Each side of the mower shows the product's name on its track frame, where people see it from the road. We need the plate that carries the lettering: a flat, clear field of at least 300 by 60 mm.

It lies on the frame's flat outer plate. From the centre of the place, four M4 threads are at 163 mm to either side and 37 mm up and down. Bolt heads limit the room to about 90 mm above and below the centre, and there are 270 mm free to either side.

The machine brushes along shrubs and posts, so nothing should catch. Plates get scraped, and owners will want to replace them without touching the frame. 400 a year.

It has no load to carry, only knocks, so a flat laser-cut plate of 3 mm S235 is enough. That thickness should keep it flat between screws 326 mm apart when a branch drags over it.

The outline is a long hexagon, 100 mm high and about 408 mm long. Its ends run to blunt points, and every corner has a 12 mm radius. Something sliding along the frame meets a slanting edge and is led past, not a square corner.

Four 4.5 mm holes match the threads. They sit outside the lettering field, which stays whole, and 13 mm from the long edges. The plate is painted orange, so it stands out and the name can be read from a distance. A scraped one comes off with four screws.

The part in build123d (millimetres):

```python
"""Name plate."""

from functools import cache
from build123d import *

SHEET = 3.04
CLEAR = {3: 3.2, 4: 4.5, 5: 5.5, 6: 6.6, 8: 9, 10: 11, 12: 13}  # ISO 273
NAME_L = 412
NAME_H = 100
NAME_SCREWS = (326, 74)


def grid(w, h, about=(0, 0)):
    return [(about[0] + i * w / 2, about[1] + j * h / 2) for i in (-1, 1) for j in (-1, 1)]


def outline(points, r=0, plane=Plane.XY):
    with BuildSketch(plane) as sketch:
        Polygon(*points, align=None)
        if r:
            fillet(sketch.vertices(), r)
    return sketch.sketch


def punch(d, points):
    with Locations(*points):
        Circle(d / 2, mode=Mode.SUBTRACT)


@cache
def make_name_plate():
    a, b, h = NAME_L / 2, NAME_L / 2 - 28, NAME_H / 2
    with BuildPart() as part:
        with BuildSketch(Plane.YZ):
            add(outline([(-a, 0), (-b, -h), (b, -h), (a, 0), (b, h), (-b, h)], 12))
            punch(CLEAR[4], grid(*NAME_SCREWS))
        extrude(amount=SHEET)
    return part.part


result = make_name_plate()
```
